The moving jaw of a grab has two cheeks with outer faces 167 mm and inner faces 152 mm from its middle. Three cross members tie the cheeks to inner plates, whose outer faces lie 95 mm from the middle at two of the members and 83 mm at the third, and line up the holes during assembly. That makes 360 members a year. When the excavator pries, each cheek brings 25 kN across them, shared by the three. They are threaded in from one side, and their ends are exposed to rock.

The widest free gap beside a cheek is 152 - 83 = 69 mm. Each rod takes a third of 25 kN there. Counted as a cantilever, a 40 mm round bar sees 8,300 × 69 / 6,280 = 91 MPa, with no help counted from the skins.

Solid S355 bar is used as rolled and only sawn to length. It is round, so it can be pushed through all the plates in any position and serves as the jig that lines them up.

It is 338 mm long and so stands 2 mm proud of each cheek. That step takes a small fillet round the end and leaves little for rock to catch.

The model, in build123d:

```python
"""Moving tie rod."""

from collections import namedtuple
from build123d import *

TIE_D, TIE_PROUD = 40, 2
BACK_R = 540
TINE_W = 100
SKIN_LIP = 8
MOVING_TUBE = (177, 760)
Jaw = namedtuple("Jaw", "hand tube face back tip tip_way tines slot web ties")
MOVING = Jaw(hand=-1, tube=MOVING_TUBE, face=[(142, 148, -520)], back=(234, 266, -BACK_R),
             tip=(671, 144), tip_way=-94, tines=(-125, 125), slot=(15.8, 6), web=(62, 5), ties=[(247, 727), (522, 618), (660, 428)])


def half_width(jaw):
    return jaw.tines[-1] + TINE_W / 2


def cheek_out(jaw):
    return half_width(jaw) - SKIN_LIP


def tie_length(jaw):
    return 2 * (cheek_out(jaw) + TIE_PROUD)


diameter = TIE_D
length = tie_length(MOVING)
wall = 0

with BuildPart() as bar:
    Cylinder(diameter / 2, length)
    if wall:
        Hole(diameter / 2 - wall)

result = bar.part
```
